- Ties a robot's ABS skirt to its base plate at a side seam, and bridges the two skirt halves.
- Heights are from the floor, radii from the robot's vertical axis.
- The 4 mm base plate has its top at 114 mm and ends at radius 257 mm. A radial slot for an M5 screw from below is centred at radius 248 mm and lets the skirt shift 1.5 mm either way.
- The skirt's inner face is at a radius of about 267 mm and nearly round.
- A strip 20 mm wide and 5 mm deep runs up the seam on that face, and must pass unbroken.
- Load: a 110 N shove on the skirt, taken by one lug.
- The skirt comes off for major repairs, so the thread must last.
- 200 a year.

A block of the skirt's own ABS, bonded to its inner face, needs no screw heads outside. I rout it from 12 mm sheet: 60 mm along the skirt and about 30 mm deep, with its outer side cut to the skirt's curve.

The seam strip would hold the block off the wall, so a 24 mm wide notch lets it through with 2 mm on each side. That leaves two bonded faces of about 18 × 12 mm, one on each skirt half. Under 110 N they see 110/432 = 0.25 MPa.

The screw's thread has to survive repeated removal, so a 6 mm hole takes an M5 metal insert, melted in from below. Between this hole and the notch 9 mm of plastic remain. The notch's inner corners have a 3.3 mm radius, to suit the router's cutter.

CAD program (CadQuery, mm):

```python
"""Seam lug. The origin is on the screw's axis, 248 mm from the robot's axis, on the base plate's top, 114 mm above the floor; X points outward, Z up."""

import math
import cadquery as cq

WALL = 3
DRAFT = 2
SKIRT_BATTEN_W = 20
SKIRT = [(-20, 263, 263, 263, 2, 0), (75, 270, 270, 270, 2, 0), (165, 269, 269, 269, 2, 0), (325, 245, 245, 245, 2, 0),
         (470, 214, 212, 212, 2, 0), (680, 160, 150, 150, 2, 0), (760, 137, 124, 123, 2.05, 0), (850, 114, 97, 94, 2.1, 0),
         (930, 105, 84, 80, 2.2, 0), (960, 105, 83, 79, 2.2, 0)]
BUST_X, BUST_SPREAD = 60, 42
INSERT_D = 6
PLATE_T, BLOCK_T = 4, 12  # steel plate, ABS block
BASE_Z = 110
BASE_TOP = BASE_Z + PLATE_T
LUG_R = 248
LUG_W = 60
LUG_FIT = 0.05
ROUTER_R = 3.3


def upright(rows, front):
    """One half's sections: centre (u, v), angle, half width, height over the seam, fullness, bust."""
    return tuple((0, z, 0, half, ahead if front else behind, n, bust * front) for z, half, ahead, behind, n, bust in rows)


def fair(rows):
    """A cubic spline through the rows: the section at any share of the length."""
    steps = [math.hypot(b[0] - a[0], b[1] - a[1], max(abs(b[3] - a[3]), abs(b[4] - a[4]))) for a, b in zip(rows, rows[1:])]
    run, bends = [sum(steps[:k]) for k in range(len(rows))], [[0] * len(rows[0]) for _ in rows]
    for _ in range(40):
        for k, (g, h) in enumerate(zip(steps, steps[1:]), 1):
            bends[k] = [(6 * ((c - b) / h - (b - a) / g) - g * p - h * q) / (2 * (g + h)) for a, b, c, p, q in zip(*rows[k - 1:k + 2], bends[k - 1], bends[k + 1])]
        bends[0], bends[-1] = bends[1], bends[-2]

    def row(share):
        k = min(max(sum(r <= share * run[-1] for r in run) - 1, 0), len(steps) - 1)
        t = (share * run[-1] - run[k]) / steps[k]
        return [a + (b - a) * t - steps[k] ** 2 / 6 * t * (1 - t) * ((2 - t) * p + (1 + t) * q) for a, b, p, q in zip(*rows[k:k + 2], *bends[k:k + 2])]
    return row


SKIRT_FRONT, SKIRT_BACK = (fair(upright(SKIRT, f)) for f in (True, False))


def spot(row, share, turn, draft):
    u, v, angle, half, high, n, bust = row(share)
    c, s = math.cos(turn), math.sin(turn)
    r = (abs(c) ** n + abs(s) ** n) ** (-1 / n)
    x = r * c * (half - math.tan(math.radians(draft)) * high * r * s)
    swell = bust * s * s * sum(math.exp(-((x - side * BUST_X) / BUST_SPREAD) ** 2) for side in (-1, 1))
    return cq.Vector(u + x * math.cos(math.radians(angle)), v + x * math.sin(math.radians(angle)), high * r * s + swell)


def skin(row, share, turn, depth=0.0, draft=DRAFT):
    """The point at that depth under the skin."""
    at = lambda a, b: spot(row, share + a, turn + b, draft)
    normal = (at(1e-4, 0) - at(-1e-4, 0)).cross(at(0, 1e-3) - at(0, -1e-3)).normalized()
    centre = cq.Vector(*row(share)[:2])
    normal *= math.copysign(1, normal.dot(at(0, 0) - centre))
    return at(0, 0) - normal * depth


def solve(rising, low, high):
    for _ in range(24):
        low, high = ((low + high) / 2, high) if rising((low + high) / 2) < 0 else (low, (low + high) / 2)
    return low


def level(row, z):
    """The share of a body's length at which it is so high."""
    return solve(lambda s: row(s)[1] - z, 0, 1)


def lining(front, back, z, depth):
    """The plan of the room inside two shells, at one height."""
    halves = []
    for row, sign in ((front, -1), (back, 1)):
        share = level(row, z)
        halves.append([(p.x, sign * p.z) for p in (skin(row, share, math.pi * k / 24, depth) for k in range(25))])
    seam = halves[0][0][0]
    return (
        cq.Workplane("XY")
        .moveTo(seam, 0)
        .spline([*halves[0][1:-1], (-seam, 0)], includeCurrent=True)
        .spline([*halves[1][-2:0:-1], (seam, 0)], includeCurrent=True)
        .close()
    )


room = lining(SKIRT_FRONT, SKIRT_BACK, BASE_TOP + BLOCK_T, WALL + LUG_FIT).extrude(BLOCK_T).translate((-LUG_R, 0, 0))

# the batten passes here
batten = (
    cq.Workplane("XY")
    .box(20, SKIRT_BATTEN_W + 4, BLOCK_T, centered=(False, True, False))
    .edges("|Z")
    .fillet(ROUTER_R)
    .translate((12, 0, 0))
)

result = (
    cq.Workplane("XY")
    .moveTo(10, 0)
    .rect(40, LUG_W)
    .moveTo(0, 0)
    .circle(INSERT_D / 2)
    .extrude(BLOCK_T)
    .intersect(room)
    .cut(batten)
)
```
